Top cover for the lifting column of a clinic gait trainer, 100 a year. x runs forward from the column's rear face; z is up from the top of the mast's head plate, on which the cover rests.

Mates with:
- head plate: M5 threads at x = 142 and 264, y = ±50
- a wall ring, trimmed to this cover and joined permanently to it: inside faces at y = ±140 and x = 293, front corners 48 mm radius
- back panel, lying on the rear face with its top edge at z = −194: two M4 screws come through it at y = ±40, z = −206
- the column's shell below: its rear edge ends at z = −218, and the cover must end above it
- a tablet holder behind: its lower edge is at x = 36, z = −98, and it leans 8° forward above that. The cover must stay ahead of it. The holder's 3 mm foot lies on the cover's top, under the two screws at x = 142
- the tablet's lead, leaving mid-width just below the holder through a 12 mm grommet
- a lift screw at x = 197, turned from above in service with a socket for a 10 mm hexagon
- a rubber plug for a 20 mm hole, which shuts the way to the lift screw outside service

It is wiped with disinfectant and must shed liquid.

A square top would run into the tablet holder, so the rear slopes. From the level top the sheet falls at 60° to the rear face, then turns down as a flange. At the holder's lower edge the slope is at x = 52, 16 mm ahead of it. Liquid runs off the slope too.

The cover is one piece of 2 mm 5052-H32, laser cut and bent twice. This alloy bends without cracking and welds to the wall ring. The upper bend has a 22 mm outside radius, the lower one 5 mm. The sheet is 280 mm wide with 48 mm front corners, so it drops inside the ring and the seam can be ground flush.

The rear flange is 29 mm high and has two 5.4 mm holes for pressed M4 nuts, which take the back panel's screws. Four 5.5 mm holes take the head plate's screws, so the plate carries the load and not the sheet. A 20 mm hole over the lift screw admits the socket. Outside service the rubber plug keeps it shut, for the top is level and stays wet until it is wiped dry. There the cover misses the need to shed liquid. The top must fall 3° to the rear, with the head plate welded at the same angle; over the 183 mm from the upper bend to the front this lifts the front edge by 9.6 mm. The tablet holder's foot must be bent to match, and cut away between its two screws to let the liquid through to the slope. The lead's 12 mm hole is square to the slope.

The model, in OpenSCAD:

```openscad
// Roof. x runs forward and z up; the column's rear face is at x = 48 and the head plate's top at z = 1473.

$fn = 96;

HEAD_SCREWS = [for (x = [190, 312], y = [-50, 50]) [x, y]];
SCREW_X = 245;
SERVICE_HOLE = 20;
COLUMN_REAR = 48;
COLUMN_FRONT = 343;
COLUMN_W = 284;
COLUMN_R = 50;
SKIN = 2;
SHELL_REAR_TOP = 1255;
CROWN_TOP = 1475;
CROWN_KNEE = 158;
CROWN_REAR_TOP = 1285;
SLOPE = atan2(CROWN_TOP - CROWN_REAR_TOP, CROWN_KNEE - COLUMN_REAR);
KNEE_R = 22;
REAR_R = 5;
BACK_TOP_Z = 1267;
BACK_FIX_Y = 40;
BACK_FIX_D = 5.4;
LEAD_ON_SLOPE = [88, 0];
GROMMET_D = 12;
CLEAR_M5 = 5.5;
EPS = 0.1;

function arc(centre, r, from, to, steps = 24) =
    [for (i = [0:steps]) let (a = from + (to - from) * i / steps) centre + r * [cos(a), sin(a)]];

function reversed(points) = [for (i = [len(points) - 1:-1:0]) points[i]];

// The roof's line in x and z, from the front to the rear's lower edge, inset from the outer face.
function path(inset = 0) = concat(
    [[COLUMN_FRONT, CROWN_TOP - inset]],
    arc([CROWN_KNEE + KNEE_R * tan(SLOPE / 2), CROWN_TOP - KNEE_R], KNEE_R - inset, 90, 90 + SLOPE),
    arc([COLUMN_REAR + REAR_R, CROWN_REAR_TOP - REAR_R * tan((90 - SLOPE) / 2)], REAR_R - inset, 90 + SLOPE, 180),
    [[COLUMN_REAR + inset, SHELL_REAR_TOP + 1]]
);

// A point on the roof's sloping rear.
function on_slope(up, y) = [COLUMN_REAR + up * cos(SLOPE), y, CROWN_REAR_TOP + up * sin(SLOPE)];

module column_front(rear, grow = 0) {
    half = COLUMN_W / 2 + grow;
    r = COLUMN_R + grow;
    hull() {
        translate([rear, -half]) square([1, 2 * half]);
        for (side = [-1, 1])
            translate([COLUMN_FRONT + grow - r, side * (half - r)]) circle(r);
    }
}

// A hole through the skin at a point on its outer face, which leans back by tilt from level.
module drill(point, tilt, d) {
    translate(point)
        rotate([0, -tilt, 0])
            translate([0, 0, -SKIN - EPS])
                cylinder(d = d, h = SKIN + 2 * EPS);
}

module roof() {
    difference() {
        intersection() {
            rotate([90, 0, 0])
                linear_extrude(COLUMN_W, center = true)
                    polygon(concat(path(), reversed(path(SKIN))));
            translate([0, 0, SHELL_REAR_TOP])
                linear_extrude(300)
                    column_front(0, -SKIN);
        }
        for (p = HEAD_SCREWS)
            drill([p[0], p[1], CROWN_TOP], 0, CLEAR_M5);
        drill([SCREW_X, 0, CROWN_TOP], 0, SERVICE_HOLE); // for a socket on the ball screw in service
        drill(on_slope(LEAD_ON_SLOPE[0], LEAD_ON_SLOPE[1]), SLOPE, GROMMET_D);
        for (side = [-1, 1])
            drill([COLUMN_REAR, side * BACK_FIX_Y, BACK_TOP_Z], 90, BACK_FIX_D);
    }
}

roof();
```
